- A robot keeps its position count with two battery cells on a small circuit board. This piece closes the opening they come out through, and carries the board.
- Datum: centre of the opening, which is 128 mm wide and 52 high in a flat steel wall.
- Wall: M4 threads at (±72, ±22). A solid rubber seal, 1 mm thick and 0.8 mm when squeezed, lies between.
- Board: 124 × 48 mm, with M3 holes at (±57, ±19). It stands 8 mm behind this piece's inner face and must come out with it.
- Room on the wall: 190 × 75 mm.
- Load: the board's weight and the seal's squeeze. Splashes and grinding dust outside.
- 300 a year; a technician opens it with a hex key.

A flat plate does both jobs: it presses a seal of soft foam all round, and the board hangs on its back. The board clears the opening by 2 mm all round, so cells and board come out together after four screws.

The plate is 160 × 66 mm with 5 mm corners. It overlaps the opening by 16 mm at the ends, where the screws sit, and by 7 mm above and below. Four 4.5 mm holes take the M4 screws. Four 4.2 mm holes at (±57, ±19) take press-in standoffs for the board. Their outer ends must be closed, as an open thread would let splashes in. Pressed standoffs need ductile sheet, which DC01 steel is, and 2 mm gives them enough metal to grip. The outline and all eight holes come from one laser cut, with no bend and no tool to pay for. A powder coat keeps off rust.

A seal of solid rubber would need a far stiffer plate. The screws there are 144 mm apart, and solid rubber squeezed from 1 mm to 0.8 pushes back with some 0.8 N/mm², which is 5.6 N on each millimetre of the 7 mm strip. Half the plate, 33 × 2 mm in section, would bow by almost 7 mm under that, where the squeeze is only 0.2 mm, so the seal would lie loose in the middle of the long sides and let splashes in. The seal's designer is therefore asked for soft closed-cell rubber foam instead, 3 mm thick and squeezed to 2. That pushes with about 0.05 N/mm², the plate bows by 0.4 mm, and over 0.5 mm of squeeze is left in the middle. Round each screw, in a hole through the foam, goes a steel spacer ring, 8 mm across and 2 mm thick, as the screws would otherwise crush the foam. The screws are 10 mm long, as plate and ring take up 4 mm of them.

The model, in build123d:

```python
"""Battery hatch."""

import math
from functools import cache
from typing import NamedTuple
from build123d import *

STOCK = 3
LEAD = 0.5  # lead-in chamfer of seats and spigots
PITCH = {3: 0.5, 4: 0.7, 5: 0.8, 6: 1, 8: 1.25, 10: 1.5, 14: 2, 16: 2}
CLEAR = {3: 3.4, 4: 4.5, 5: 5.5, 6: 6.6, 8: 9, 10: 11, 14: 15.5, 16: 18}
DRILL_POINT = 140
GROOVE_WIDTH = 2.5
NOTCH = 4
SHEET = 2
COVER = 3  # default thickness in cover_holes; this plate is SHEET thick


def lift(z):
    return Pos(0, 0, z)


def corners(x, y):
    return (x, y), (-x, y), (-x, -y), (x, -y)


class Holes(NamedTuple):
    """A pattern of holes in a face. kind: drill, flat, tap, ream, bore or groove. A tapped hole's depth is that of its thread."""
    face: Location
    points: tuple
    d: float
    depth: float
    kind: str = "drill"
    through: bool = False
    fine: float = 0  # pitch of a fine thread

    @property
    def pitch(self):
        return self.fine or PITCH[self.d]

    @property
    def core(self):
        """The drill that makes the hole."""
        return round(self.d - self.pitch + 0.01, 1) if self.kind == "tap" else self.d

    @property
    def drilled(self):
        return self.depth + 3 * self.pitch if self.kind == "tap" and not self.through else self.depth

    def places(self, above=0):
        return [self.face * Pos(x, y, above) for x, y in self.points]


def clearance(face, points, screw, depth):
    return Holes(face, points, CLEAR[screw], depth, through=True)


class Facing(NamedTuple):
    """A milled plane, x0 to x1 by y0 to y1 in the face."""
    face: Location
    x0: float
    x1: float
    y0: float
    y1: float
    stock: float = STOCK


class Notch(NamedTuple):
    """A zero notch: a slot in a face, from its round end along x."""
    face: Location
    length: float
    depth: float


BOARD_SCREWS = corners(57, 19)
HATCH = (160, 66)
HATCH_SCREWS = corners(72, 22)  # round each, a steel ring 2 thick sets the squeeze of the foam seal
CLINCH_STANDOFF = 4.2


def outline(points, radius=0):
    """A polygon; a point's third number is its own corner radius."""
    area = sum(a[0] * b[1] - a[1] * b[0] for a, b in zip(points, (*points[1:], points[0])))
    with BuildSketch() as shape:
        Polygon(*[p[:2] for p in points[::1 if area > 0 else -1]], align=None)
        for p in points:
            if r := p[2] if len(p) > 2 else radius:
                fillet(shape.vertices().sort_by_distance((*p[:2], 0))[0], r)
    return shape.face()


def rounded(width, height, radius, x=0, y=0):
    return outline([(x + u, y + v) for u, v in corners(width / 2, height / 2)], radius)


def slot(start, end, width):
    with BuildSketch() as shape:
        SlotCenterPoint((Vector(start) + Vector(end)) / 2, end, width)
    return shape.face()


@cache
def turned(*profile):
    """A (radius, z) profile revolved about z."""
    with BuildPart() as body:
        revolve(Plane.XZ * outline(profile), Axis.Z)
    return body.part


def prism(shape, start, end, edge=0):
    """A shape from one height to another, with both rims rounded."""
    with BuildPart() as body:
        extrude(lift(start) * shape, end - start, dir=(0, 0, 1))
        if edge:
            fillet([e for k in (0, -1) for e in body.edges().group_by(Axis.Z)[k]], edge)
    return body.part


def put(body, *places, mode=Mode.ADD):
    with Locations(*(places or [Location()])):
        add(body, mode=mode)


def cut(body, *places):
    put(body, *places, mode=Mode.SUBTRACT)


def hole_body(h):
    r, start = h.d / 2, 1 if h.through else 0
    if h.kind == "groove":
        return turned((r - GROOVE_WIDTH / 2, 0), (r - GROOVE_WIDTH / 2, -h.depth), (r + GROOVE_WIDTH / 2, -h.depth), (r + GROOVE_WIDTH / 2, 0))
    mouth = ((0, 0), (r + LEAD, 0), (r, -LEAD)) if h.kind == "bore" else ((0, start), (r, start))
    if h.through or h.kind in ("flat", "bore"):
        return turned(*mouth, (r, -h.depth - start), (0, -h.depth - start))
    core = h.core / 2 if h.kind != "ream" else r - 0.1
    end = h.drilled + (h.kind == "ream")
    step = ((r, -h.depth), (core, -h.depth)) if core < r else ()
    return turned(*mouth, *step, (core, -end), (0, -end - core / math.tan(math.radians(DRILL_POINT / 2))))


def machine(*features):
    """Cuts facings, notches and hole patterns from the part that is being built."""
    for f in features:
        if isinstance(f, Facing):
            cut(prism(rounded(f.x1 - f.x0, f.y1 - f.y0, 0, (f.x0 + f.x1) / 2, (f.y0 + f.y1) / 2), 0, f.stock + 0.5), f.face)
        elif isinstance(f, Notch):
            cut(prism(slot((0, 0), (f.length, 0), NOTCH), -f.depth, 1), f.face)
        else:
            cut(hole_body(f), *f.places())


def flat_piece(shape, thickness, *holes, windows=()):
    with BuildPart() as plate:
        extrude(shape, thickness)
        for window in windows:
            extrude(window, thickness, mode=Mode.SUBTRACT)
        machine(*holes)
    return plate.part


def cover_holes(points, thickness=COVER):
    return clearance(lift(thickness), points, 4, thickness)


result = flat_piece(rounded(*HATCH, 5), SHEET, cover_holes(HATCH_SCREWS, SHEET), Holes(lift(SHEET), BOARD_SCREWS, CLINCH_STANDOFF, SHEET, through=True))
```
